- Holds a 50 W servo motor in a robot's forearm and lets its belt be tensioned.
- Datum: the motor's axis and its mounting face; x runs along the belt.
- Motor: 40 mm square, behind the datum; pilot Ø30, 2.5 mm high; flange 5 mm thick with two plain holes for M4 on Ø46, on one diagonal.
- Forearm: two flat aluminium seats level with the datum, 46 mm apart across the belt, each 40 mm long. Each has two M4 threads, 12 mm to either side of the motor's axis along the belt and 28 mm from it across. Walls leave 68 mm across and 56 along.
- The belt's pulley starts 15 mm above the datum.
- The belt needs about 2 mm of adjustment either way.
- Belt pull at peak torque is about 42 N.
- Closed, dry bay. 300 a year.

A flat plate bridges the two seats and slides on them. It measures 44 by 66 mm, so it lies 10 mm on to each seat, with 6 mm of room to move along the belt at either end.

The motor's flange has plain holes, so the plate must be tapped. That decides the material: 4 mm of S235 gives an M4 thread nearly six turns, which I trust more in steel than in soft aluminium. Against a 42 N pull the thickness is ample.

The middle hole is Ø30.2. It needn't be a close fit, since the belt forgives a small offset. Four slots for M4 screws, at 12 mm along and 28 across, give 2 mm of travel each way.

Everything is a flat outline, so one laser cut makes it; the two threads are tapped and the plate is zinc-plated. Plate and screw ends stay well below the pulley.

The part in FreeCAD (millimetres):

```python
"""Bend motor plate."""

import math
import FreeCAD as App
import Part
from FreeCAD import Vector

origin = (0, 0)
clear = 4.5  # M4


def polar(r, angle, centre=origin):
    return (centre[0] + r * math.cos(math.radians(angle)), centre[1] + r * math.sin(math.radians(angle)))


def four(u, v, centre=origin):
    """The corners of a rectangle, u and v to each side."""
    return [(centre[0] + a, centre[1] + b) for a, b in ((u, v), (-u, v), (-u, -v), (u, -v))]


pilot, circle, screw, angles = 30, 46, 4, (135, 315)
motor_spots = [polar(circle / 2, a) for a in angles]

bend_plate_size, bend_plate_thickness, bend_plate_spots, slot_travel = (44, 66), 4, four(12, 28), 4
corner = 4


def hole(d, spot):
    return Part.makeCylinder(d / 2, bend_plate_thickness, Vector(*spot, 0))


def slot(travel, width, spot):
    """A slot along x, travel between the centres of its ends."""
    x, y = spot
    u, r = travel / 2, width / 2
    a, b = Vector(x - u, y - r, 0), Vector(x + u, y - r, 0)
    c, d = Vector(x + u, y + r, 0), Vector(x - u, y + r, 0)
    wire = Part.Wire([
        Part.LineSegment(a, b).toShape(),
        Part.Arc(b, Vector(x + u + r, y, 0), c).toShape(),
        Part.LineSegment(c, d).toShape(),
        Part.Arc(d, Vector(x - u - r, y, 0), a).toShape(),
    ])
    return Part.Face(wire).extrude(Vector(0, 0, bend_plate_thickness))


length, width = bend_plate_size
plate = Part.makeBox(length, width, bend_plate_thickness, Vector(-length / 2, -width / 2, 0))
plate = plate.makeFillet(corner, [e for e in plate.Edges if e.BoundBox.ZLength > bend_plate_thickness / 2])

cutters = [hole(pilot + 0.2, origin)]
cutters += [hole(screw, spot) for spot in motor_spots]
cutters += [slot(slot_travel, clear, spot) for spot in bend_plate_spots]

result = plate.cut(cutters)
Part.show(result)
```
